Each rod pivot of a robot arm turns on two flanged ball bearings, one pushed in from each side of the rod. This part goes between them.

- The rod is 10 mm thick, with a plain 19 mm bore right through.
- The bearings are 10 × 19 × 5 mm. Their flanges, 1.1 mm thick, lie outside the rod. The inner ring measures 12.9 mm over its shoulder.
- A screw clamps both inner rings and this part on a 10 mm pin. None of that force may pass through the balls, so the rod needs 0.3 mm of play between the flanges.
- The pin goes in last, when the part can no longer be seen or reached. Its tip has a 0.5 mm chamfer.
- Once pinned, the part turns with the pin, and the rod and outer rings turn round it.
- 1,800 a year.

The length follows from the play: 10 + 0.3 − 2 × 3.9 = 2.5 mm. The body is 12.5 mm across, so it bears on the inner rings only, and its 10.1 mm bore slides over the pin.

A plain ring of that size would drop to the bottom of the 19 mm bore and block the pin. I add a rim, 18.7 mm in diameter, that keeps it within 0.15 mm of the centre until the pin arrives. The edge of its bore then stands at most 0.15 − 0.05 = 0.1 mm in the pin's way, and the pin's chamfer lifts it. The rim is 1.4 mm thick and starts 0.4 mm from one end, which leaves 0.4 and 0.7 mm of air to the outer rings. After that the pin centres the part and the rim runs free.

It is turned from stainless 303 in one piece. The end faces are ground, because the length decides whether the rod has its play.

CAD program (build123d, mm):

```python
"""Rod spacer."""

from build123d import *

ROD_BEARING = (10, 19, 5, 21)  # F6800
FLANGE_T = 1.1
PLATE_T = 10  # thickness of the rod
PIN_BUSH = 12.5
PAIR_PLAY = 0.3  # between a plate and the flanges of its two bearings, so that the clamping force passes no ball
RIM_T, RIM_STEP, RIM_PLAY = 1.4, 0.4, 0.3  # a rim centres each inner spacer until its pin comes
PAIR_SPACER_T = PLATE_T + PAIR_PLAY - 2 * (ROD_BEARING[2] - FLANGE_T)


def half_section(points, *balls):
    """Radius and height of a round piece's corners; balls are rows of (radius, height, diameter)."""
    with BuildSketch(Plane.XZ) as sketch:
        with BuildLine():
            Polyline(*points, close=True)
        make_face()
        for r, z, d in balls:
            with Locations((r, z)):
                Circle(d / 2)
    return sketch.sketch


bearing = ROD_BEARING
outside = PIN_BUSH
room = ROD_BEARING[1]
length = PAIR_SPACER_T

b, r, rim = (bearing[0] + 0.1) / 2, outside / 2, (room - RIM_PLAY) / 2
with BuildPart() as part:
    revolve(half_section([(b, 0), (r, 0), (r, RIM_STEP), (rim, RIM_STEP), (rim, RIM_STEP + RIM_T), (r, RIM_STEP + RIM_T), (r, length),
                          (b, length)]), Axis.Z)

result = part.part
```
